- One per vehicle (150 a year), under the edge of a plastic hood that is lifted off for service. It keeps rain out.
- It lies on a flat steel rail that slopes 9° up to the rear: 448 to each side of the centre line, front corners R162, 899 long from its front edge. The rear end stays open.
- The hood's edge is 4 mm wide. Its outside runs 1 mm beyond the rail's.
- Two stops in the hood's front, 60 wide and centred 200 to each side of the centre line, hold its edge 2 mm above the rail. They stand on the rail from 15 mm behind its front edge. The hood is screwed to the frame at both stops and at the rear; along the sides it has neither stops nor screws.
- The hood is vacuum-formed, so its edge is not quite true.

Because hard stops fix the gap at 2 mm in front, the squeeze there depends only on thickness. Closed-cell EPDM foam of 3 mm is pressed by a third, which leaves about a millimetre to take up a wavy hood edge. Along the sides only the hood's own stiffness and weight hold the edge down, and the foam's push can lift it, so the squeeze there is less sure; a soft grade of foam keeps the lift small. Closed cells do not soak up the rain that stands against them.

The strip follows the rail's outline and is 10 mm wide. The hood's edge lands on its outer 3 mm; the rest gives the adhesive a footing and catches the edge where it wanders inward. It stays 5 mm clear of the stops, which have to stand on bare steel.

It is cut from sheet as one U, front and both sides together, so the corners, where water gathers, have no joints. It is bonded to the rail and not to the hood, so it lies protected and flat while the hood is off.

The model, in build123d:

```python
"""Hood gasket. z = 0 is the rail's top, and y = 0 lies 1 mm ahead of the rail's front edge."""

from build123d import *

CORNER_R = 160
RAIL_END = 900
GASKET_T = 3
GASKET_W = 10
PLATE_T = 10
SIDE_IN = 438
SIDE_OUT = SIDE_IN + PLATE_T


def outline(points, radius=0):
    """A sketch through corners; a corner's third number, or else radius, rounds it."""
    corners = [p[:2] for p in points]
    if sum(a[0] * b[1] - a[1] * b[0] for a, b in zip(corners, corners[1:] + corners[:1])) < 0:
        corners.reverse()
    with BuildSketch() as shape:
        Polygon(*corners, align=None)
        for x, y, *own in points:
            if r := own[0] if own else radius:
                fillet(shape.vertices().sort_by_distance((x, y, 0))[0], r)
    return shape.sketch


def symmetric(points, radius=0):
    """An outline from its half at +x."""
    return outline(points + [(-x, *rest) for x, *rest in reversed(points)], radius)


def prow(half, front, back, radius):
    """The body's plan: square behind, with two round corners in front."""
    return symmetric([(half, front, radius), (half, back)])


def rail_outline(less=0, back=RAIL_END):
    return prow(SIDE_OUT - less, 1 + less, back, CORNER_R + 2 - less)


sketch = rail_outline()
thickness = GASKET_T
holes = ()
windows = [rail_outline(GASKET_W, 1000)]

with BuildPart() as body:
    with BuildSketch():
        add(sketch)
        for window in windows:
            add(window, mode=Mode.SUBTRACT)
        for d, points in holes:
            with Locations(*points):
                Circle(d / 2, mode=Mode.SUBTRACT)
    extrude(amount=thickness)

result = body.part
```
